The tail cone of a small aircraft is made as a left and a right half in 1 mm aluminium. They butt along the middle of the belly, where the skin is flat for 20 mm to each side of the seam. Design the member that joins them from inside, so that the cone works as a closed tube and resists twisting. From the web of the frame at the cone's front, 529 mm of the seam, measured along the sloping belly, is free before the flange of the tail post. Side gusts on the fin put about 6 N of shear into each millimetre of seam, and the belly is also pressed lengthwise. The joint is permanent. 1,200 a year.

Without a joint here the cone would be an open section and twist easily. A flat strap across the seam closes it. As the belly is flat, the strap needs no forming: it is laser-cut from 1 mm 6061-T4, as thick as the skins.

It is 513 mm long and 36 mm wide, leaving 9 mm to the front frame, 7 mm to the post's flange and 2 mm of flat skin on each side.

Each half gets 15 rivets of 3.2 mm in 3.3 mm holes, 35.5 mm apart. Shear per rivet is 6 × 35.5 = 213 N, against 1,730 N for a locked-stem blind rivet. Strength would allow fewer, but thin sheet under compression buckles between rivets that are far apart. The rows lie midway between seam and edge, 9 mm from both.

The part in CadQuery (millimetres):

```python
"""Belly strap, about the middle of the face that lies on the skins: y forward along the seam, z down out of the belly."""

import math

import cadquery as cq

SIDES = (1, -1)
SKIN = 1
SEALANT = 0.05  # between riveted sheets
LAYER = SKIN + SEALANT
RIVET_HOLE = 3.3
LOWER_LINES = [(2965, 94, -224, -80), (3535, 34, -150, -95)]
TAIL_FRAME = 2988
TAIL_Y = 3535
POST_FLANGE = 22


def spread(first, last, count):
    return [first + (last - first) * k / (count - 1) for k in range(count)]


def pitched(span, count, end=14):
    return spread(span[0] + end, span[1] - end, count)


span, width, count = (TAIL_FRAME + 7, TAIL_Y - POST_FLANGE - 5), 36, 15  # span, width, rivets a side

# The belly rises toward the tail, so the rivets' pitch is longer along the strap
(y0, _, z0, _), (y1, _, z1, _) = LOWER_LINES
slope = math.atan2(z1 - z0, y1 - y0)
middle = sum(span) / 2
rivets = [
    (s * width / 4, (middle - y) / math.cos(slope) + LAYER * math.sin(slope))
    for s in SIDES
    for y in pitched(span, count, 10)
]

# butt strap, which closes the two halves of the tail cone to a tube
result = (
    cq.Workplane("XY")
    .rect(width, span[1] - span[0])
    .extrude(-SKIN)
    .edges("|Z")
    .fillet(3)
    .pushPoints(rivets)
    .hole(RIVET_HOLE)
)
```
